Two identical direct drives, pan and tilt, need this hollow shaft; 24 a year. Measure along the axis from the outer face of the main bearing, positive into the drive.

- Main bearing 30 x 42 x 7 at 0 to 7; its inner ring is 33.8 across.
- Motor rotor, bore 26, bonded on at 13 to 25.
- Tail bearing 20 x 32 x 7 at 33 to 40, then a 1.2 mm circlip, then an encoder ring of 20 bore at 42 to 46, where the shaft ends.
- Output at -7: the driven part has a round recess of 44.3 mm, with two 3 mm dowels and, in the pan drive, four M3 screws on a 37 mm circle.

In the pan drive a slip ring's 13 mm rubber sleeve grips inside. In the tilt drive a countersunk M8 screw passes through from the encoder end, and pulls the ball on. Peak torque is 0.4 N m, and the landing load 124 N.

Rotor, bearings and encoder must share one axis, so the shaft is turned from one bar. The diameters fall from 30 to 26 to 20, and every part slides on from the tail end.

The loads are small; threads and thin sections choose the metal. Aluminium 7075-T6 holds M3 threads well in a 5 mm flange, and weighs about a third of steel.

The 44 mm flange fits the recess, and its two dowel holes are reamed, so the dowels carry the torque and not the screws. A 32.5 mm collar stops the main bearing's inner ring without touching its seal. That seat is 0.01 mm oversize for a press fit. The rotor's seat is 0.04 mm under, for adhesive.

The bore is 13 mm throughout, for the slip ring's sleeve. At the circlip groove 3 mm of wall remains. The end is countersunk to 18 mm for the M8 head, which leaves a rim of only 0.5 mm there, so it needs care in handling.

The model, in CadQuery:

```python
"""Drive shaft."""

import cadquery as cq

SHAFT_TIGHT = 0.01
STATOR_Z = 15
ROTOR_BORE = 26
OUTPUT_D, OUTPUT_Z, OUTPUT_T, OUTPUT_PCD, HOLLOW_D = 44, -7, 5, 37, 13
TAIL_BEARING_Z = 33
CLIP_Z = 40
DRIVE_END = 46

FLANGE_SCREW_HEAD = 18  # one countersunk M8 through the hollow shaft draws the ball on to flange and dowels
DRIVE_SHAFT_OUT = [(OUTPUT_D - 1, OUTPUT_Z), (OUTPUT_D, OUTPUT_Z + 0.5), (OUTPUT_D, OUTPUT_Z + OUTPUT_T), (32.5, OUTPUT_Z + OUTPUT_T), (32.5, 0), (30 + SHAFT_TIGHT, 0), (30 + SHAFT_TIGHT, 8),
                   (29, 9), (29, STATOR_Z - 2), (ROTOR_BORE - 0.04, STATOR_Z - 2), (ROTOR_BORE - 0.04, 25), (23, 27), (23, TAIL_BEARING_Z), (20, TAIL_BEARING_Z),
                   (20, DRIVE_END - 0.5), (19, DRIVE_END)]
CLIP_GROOVE = (19, 1.3)  # DIN 471, 20 mm

countersink = (FLANGE_SCREW_HEAD - HOLLOW_D) / 2
profile = [(HOLLOW_D, OUTPUT_Z), *DRIVE_SHAFT_OUT, (FLANGE_SCREW_HEAD, DRIVE_END), (HOLLOW_D, DRIVE_END - countersink)]
shaft = (
    cq.Workplane("XZ")
    .polyline([(d / 2, z) for d, z in profile])
    .close()
    .revolve(360, (0, 0, 0), (0, 1, 0))
)

clip_groove = (
    cq.Workplane("XY", origin=(0, 0, CLIP_Z))
    .circle(22 / 2)
    .circle(CLIP_GROOVE[0] / 2)
    .extrude(CLIP_GROOVE[1])
)

output_screws = (
    cq.Workplane("XY", origin=(0, 0, OUTPUT_Z))
    .polarArray(OUTPUT_PCD / 2, 45, 360, 4)
    .circle(3 / 2)
    .extrude(OUTPUT_T)
)
output_dowels = (
    cq.Workplane("XY", origin=(0, 0, OUTPUT_Z))
    .polarArray(OUTPUT_PCD / 2, 0, 360, 2)
    .circle(3 / 2)
    .extrude(OUTPUT_T)
)

result = shaft.cut(clip_groove).cut(output_screws).cut(output_dowels)
```
